A robot joint's strain wave gear needs a body that holds its bearing, its toothed ring and the robot's link in line. Depths count backward from the joint's output face, in mm.

- Output bearing: outer ring 62 across, from 3.5 to 14 deep.
- Flexing cup: 43 across, from 14 to 40.5; it needs 1 of room all round.
- Toothed ring: 60 across, from 34 to 40.5. Behind it a motor support enters with a 60 spigot, 4.8 long.
- Twelve M3 screws on a 54 circle run from the bearing through this part and the ring into the support.
- Link: a 64 bore, 10 long, with its face at 16; six M3 threads on a 71 circle, and a 2.5 dowel.
- Run-out between bearing and toothed ring: 0.016 at most.
- Peak load: 45 N m of torque, and as much tilting.
- Outside diameter at most 78.
- Two per robot, 3,000 a year.

Every interface is round and shares one axis, so the part is turned from 6061-T6 and then drilled. The bores for bearing and toothed ring open at opposite ends, with a narrower bore between them. The second clamping must therefore locate on the finished outside to keep the run-out.

The middle is bored to 45 mm, just what the cup needs. That leaves the most metal at the twelve 3.2 mm holes: 2.9 mm inside them and about 3.1 outside.

The bearing sits 5 mm deep in its bore. A flange, 77 mm across and 4 thick, rests on the link. Six M3 at 2 kN each and friction 0.15 hold 6 × 2,000 × 0.15 × 0.0355 = 64 N m there, above the 45 N m peak. A reamed hole in the flange holds the dowel.

Only the first 10 mm behind the flange fit the link's bore, at 63.96 mm. The rest is relieved to 63.5, so it slides in easily.

CAD program (FreeCAD, mm):

```python
"""Gear housing 17."""

import math
import FreeCAD as App
import Part
from FreeCAD import Vector

bearing_d = 62
bearing_h = 14
cup_d = 43
cup_l = 26.5
ring_d = 60
ring_h = 6.5
tie_pcd = 54
body_d = 64
flange_d = 77
seat_pcd = 71
tie_count = 12

cup_end = -bearing_h - cup_l
cup_room_d = cup_d + 2  # The least bore that the flexing cup needs round it.
lip_d = bearing_d + 3

LIP_FACE = -9
FLANGE_FACE = -12
SEAT_Z = -16
SEAT_L = 10
SLIP = 0.04
PRESS = 0.02
DOWEL_D = 2.5
SPIGOT_L = 4.5
CLEAR = {2: 2.4, 2.5: 2.9, 3: 3.4, 4: 4.5, 5: 5.5, 6: 6.6}


def circle(pcd, count, start=0.0):
    return [(pcd / 2 * math.cos(a), pcd / 2 * math.sin(a)) for a in (math.radians(start + 360 * k / count) for k in range(count))]


def drill(face, spots, d, depth):
    """Through holes that enter a face at height face along -z."""
    return [Part.makeCylinder(d / 2, depth + 0.6, Vector(x, y, face - depth - 0.1)) for x, y in spots]


def eased(points):
    """An outline of (r, z); a third number is a chamfer on that corner."""
    out = []
    for before, p, after in zip([points[-1], *points], points, [*points[1:], points[0]]):
        if len(p) > 2:
            for q in (before, after):
                t = p[2] / math.dist(p[:2], q[:2])
                out.append((p[0] + (q[0] - p[0]) * t, p[1] + (q[1] - p[1]) * t))
        else:
            out.append(p)
    return out


def section(points):
    corners = [Vector(r, 0, z) for r, z in eased(points)]
    return Part.Face(Part.makePolygon(corners + corners[:1]))


end, body, free = cup_end - SPIGOT_L, (body_d - SLIP) / 2, body_d / 2 - 0.25
gear_housing_outline = [
    (free, end, 0.3),
    (free, SEAT_Z - SEAT_L - 1),
    (body, SEAT_Z - SEAT_L),
    (body, SEAT_Z),
    (flange_d / 2, SEAT_Z, 0.3),
    (flange_d / 2, FLANGE_FACE, 0.3),
    ((lip_d - SLIP) / 2, FLANGE_FACE),
    ((lip_d - SLIP) / 2, LIP_FACE, 0.3),
    (bearing_d / 2, LIP_FACE, 0.4),
    (bearing_d / 2, -bearing_h),
    (cup_room_d / 2, -bearing_h, 0.3),
    (cup_room_d / 2, cup_end + ring_h, 0.3),
    (ring_d / 2, cup_end + ring_h),
    (ring_d / 2, end, 0.6),
]

t = FLANGE_FACE - SEAT_Z
gear_housing_holes = (
    drill(-bearing_h, circle(tie_pcd, tie_count), CLEAR[3] - 0.2, cup_l - ring_h)
    + drill(FLANGE_FACE, circle(seat_pcd, 6, 30), CLEAR[3], t)
    + drill(FLANGE_FACE, circle(seat_pcd, 1, 180), DOWEL_D - PRESS, t)
)

piece = section(gear_housing_outline).revolve(Vector(0, 0, 0), Vector(0, 0, 1), 360)
result = piece.cut(gear_housing_holes)
Part.show(result)
```
